A quadcopter carries its payload strapped to the roof. This cover keeps knocks and sun off it and carries none of its weight.

Measure in mm from the roof's centre, x forward, y left, z up. The payload fills x −16 to 19 and y ±19, and with pads and strap it reaches z 30. A cable plug stands upright beside it at (−20.5, −11.5). Some payloads need a lead brought out through the top.

The roof offers M3 threads at (±25, 0), reached from above, and two ribs 26 long and 1.5 high whose outer faces are at y ±23.6. The roof is 73.2 × 57.3 over its rounded corners, and waisted between them. Its sides lie at y ±25.5 between x ±18, and slope out from there, through a 12 mm radius, to y ±28.6 at x ±26.5; its ends draw in to x 31.5 and −34. Don't overhang it. Height is limited to 50 by the transport box. It must come off with one driver. Expect years outdoors, and 200 pieces a year.

With no payload weight to carry, this can be a thin shell: 1.6 mm walls, 68.5 × 55.6 × 39 mm, open below. Beside its channel the top is thicker, 3 mm in front and 4.6 mm behind. ASA stands sunlight, and filament printing needs no mould for 200 a year. The case prints standing on its rim, and the supports under its top come out through the open bottom.

Inside, the ceiling is at 34.4 mm, above payload and strap. Under the notch at each side, beyond y ±19.4, it drops to 30.9 mm, which still clears the strap by 0.9 mm. The waist's inner faces stand 0.3 mm outside the roof's ribs, which locate the case sideways. The waist reaches x ±19.5 (`CASE_WAIST_X`), past the start of the roof's slope. If it ended at ±15.5, the case's sides would overhang the roof by up to 0.9 mm between x ±16 and ±25. Now they begin their slope at x ±20.2 and y ±26.2, where the roof's sides are at y ±26.36, and from there outward they stay at least 0.1 mm inside the roof's.

The screws sit inboard of the ends, so a groove 7.4 mm wide runs down each end to a 3 mm lug. It passes the screw's head and the driver from above. A 7.5 mm hole and a small slot in the top let leads out. A shallow channel with two strap slots crosses the top.

The part in build123d (millimetres):

```python
"""Payload case. A hood, open below: the payload is strapped to the housing's roof, and has the room to itself."""

import math
from build123d import *

M3_SUNK = 3.4
WAIST_Y = 25.5
HOUSING_TOP = 74
CASE_TOP, CASE_DROP, CASE_WALL = 113, 1.6, 1.6  # the front block is lower than the rear one
CASE_L, CASE_W, CASE_CORNER, CASE_WAIST_X, CASE_FRONT_X = 35, 28.5, 9, 19.5, 29.5  # the waist runs past the roof's, so that the sides don't overhang it
CASE_SEAM = 0.7  # step at which each pillar leaves the waist
CHANNEL_X, CHANNEL_DEEP, NOTCH_Z, NOTCH_Y = 12.5, 3, 106.5, 21
STRAP_W, STRAP_T, WINDOW_AT, LEAD_HOLE_AT, LEAD_HOLE_D = 10, 2, (3, -13), (-7.5, -9), 7.5
SADDLE_X, SADDLE_Y, SADDLE_H = 8, (-8, 19), (0.4, 1.8)  # it rises toward the left
GROOVE_TOP_W, GROOVE_W, GROOVE_LIP, CASE_BLEND = 11, 7.4, 1.6, 0.8
CASE_SCREW_X, CASE_LUG = 25, 3
DOWN = (Align.CENTER, Align.CENTER, Align.MAX)


def both_sides(half):
    """A closed outline from its left half, which runs from front to rear."""
    return half + [(x, -y) for x, y in reversed(half)]


def four_quarters(quarter):
    """A closed outline from its front left quarter, which runs from the front to the side."""
    return both_sides(quarter + [(-x, y) for x, y in reversed(quarter)])


def near(shapes, points, within=0.01):
    return [s for s in shapes if any(math.dist((s.center().X, s.center().Y), p) < within for p in points)]


def slab(x0, x1, y0, y1, z0, z1):
    return Solid.make_box(abs(x1 - x0), abs(y1 - y0), z1 - z0, Plane((min(x0, x1), min(y0, y1), z0)))


def case_plan(inset=0.0):
    pillar = [(CASE_L, CASE_W - CASE_CORNER), (CASE_L - CASE_CORNER, CASE_W)]
    with BuildSketch() as plan:
        Polygon(*four_quarters([(CASE_FRONT_X, GROOVE_TOP_W / 2 + 1), *pillar, (CASE_WAIST_X + CASE_SEAM, WAIST_Y + CASE_SEAM), (CASE_WAIST_X, WAIST_Y)]), align=None)
        fillet(near(plan.vertices(), four_quarters(pillar)), 4)
        if inset:
            offset(amount=-inset)
    return plan.sketch


top, notch = CASE_TOP - HOUSING_TOP, NOTCH_Z - HOUSING_TOP
channel, groove_end = top - CHANNEL_DEEP, CASE_SCREW_X - GROOVE_W / 2
with BuildPart() as case:
    for s, height in ((-1, top), (1, top - CASE_DROP)):
        with BuildPart():
            block = extrude(case_plan(), amount=height)
            fillet(block.faces().sort_by(Axis.Z)[-1].edges(), 2.4)
            add(slab(0, s * CASE_L, -CASE_W, CASE_W, 0, top), mode=Mode.INTERSECT)
    # channel across the top, with a saddle in it and a notch at each side
    with BuildSketch(Plane.XZ) as across:
        Polygon((CHANNEL_X + 3, top + 1), (-CHANNEL_X - 3, top + 1), (-CHANNEL_X - 3, top), (-CHANNEL_X, top), (-CHANNEL_X, channel),
                (CHANNEL_X, channel), (CHANNEL_X, top - CASE_DROP), (CHANNEL_X + 3, top - CASE_DROP), align=None)
        fillet(near(across.vertices(), [(-CHANNEL_X, top), (CHANNEL_X, top - CASE_DROP)]), 1.2)
    extrude(amount=CASE_W, both=True, mode=Mode.SUBTRACT)
    with BuildSketch(Plane.YZ.offset(SADDLE_X)) as saddle:
        Polygon((SADDLE_Y[0] - 2, channel), (SADDLE_Y[1] + 1, channel), *[(y, channel + h) for y, h in zip(SADDLE_Y, SADDLE_H)][::-1], align=None)
        fillet(saddle.vertices().sort_by(Axis.Y)[-1], CASE_BLEND)
    extrude(amount=-SADDLE_X - CHANNEL_X - 1)
    with BuildSketch(Plane.XY.offset(notch)):
        with Locations((0, NOTCH_Y + 5), (0, -NOTCH_Y - 5)):
            RectangleRounded(2 * CHANNEL_X - 0.6, 10, 1.5)
    extrude(amount=top, mode=Mode.SUBTRACT)
    fillet([e for e in near(case.edges(), both_sides([(0, WAIST_Y)])) if e.center().Z > 0], CASE_BLEND)
    # the room inside, stepped under the top
    with BuildPart(mode=Mode.SUBTRACT):
        extrude(case_plan(CASE_WALL), amount=channel - CASE_WALL)
        for s in (1, -1):
            add(slab(-CHANNEL_X - CASE_WALL, CHANNEL_X + CASE_WALL, s * (NOTCH_Y - CASE_WALL), s * CASE_W, notch - CASE_WALL, top), mode=Mode.SUBTRACT)
            add(slab(s * (groove_end - CASE_WALL), s * CASE_L, -GROOVE_TOP_W / 2 - CASE_WALL, GROOVE_TOP_W / 2 + CASE_WALL, 0, top), mode=Mode.SUBTRACT)
    # strap slots in the notches; a window and a hole for the payload's leads
    with BuildSketch(Plane.XZ):
        with Locations((0, notch + STRAP_T / 2 - 0.1)):
            SlotOverall(STRAP_W, STRAP_T)
    extrude(amount=NOTCH_Y + 0.5, both=True, mode=Mode.SUBTRACT)
    with BuildSketch(Plane.XY.offset(notch)):
        with Locations(WINDOW_AT):
            SlotOverall(6, 2.5)
        with Locations(LEAD_HOLE_AT):
            Circle(LEAD_HOLE_D / 2)
    extrude(amount=top, mode=Mode.SUBTRACT)
    # a groove runs down each end to the rim, and leads the driver to a screw on a lug at its back
    for s in (1, -1):
        with BuildSketch(Plane.XY.offset(CASE_LUG)):
            SlotCenterPoint((s * CASE_L, 0), (s * CASE_SCREW_X, 0), GROOVE_W)
        extrude(amount=top, mode=Mode.SUBTRACT)
        with BuildSketch():
            Polygon(*both_sides([(s * CASE_L, GROOVE_W / 2 + GROOVE_LIP), (s * CASE_FRONT_X, GROOVE_W / 2 + GROOVE_LIP), (s * (CASE_FRONT_X - GROOVE_LIP), GROOVE_W / 2)])[::s], align=None)
        extrude(amount=top, mode=Mode.SUBTRACT)
        with BuildSketch(Plane.XY.offset(notch)):
            with Locations((s * (groove_end + 10), 0)):
                RectangleRounded(20, GROOVE_TOP_W, 3)
        extrude(amount=top, mode=Mode.SUBTRACT)
    with Locations((CASE_SCREW_X, 0, CASE_LUG), (-CASE_SCREW_X, 0, CASE_LUG)):
        Cylinder(GROOVE_W / 2 + 0.3, CASE_LUG, align=DOWN)
        Hole(M3_SUNK / 2, CASE_LUG)

result = case.part
```
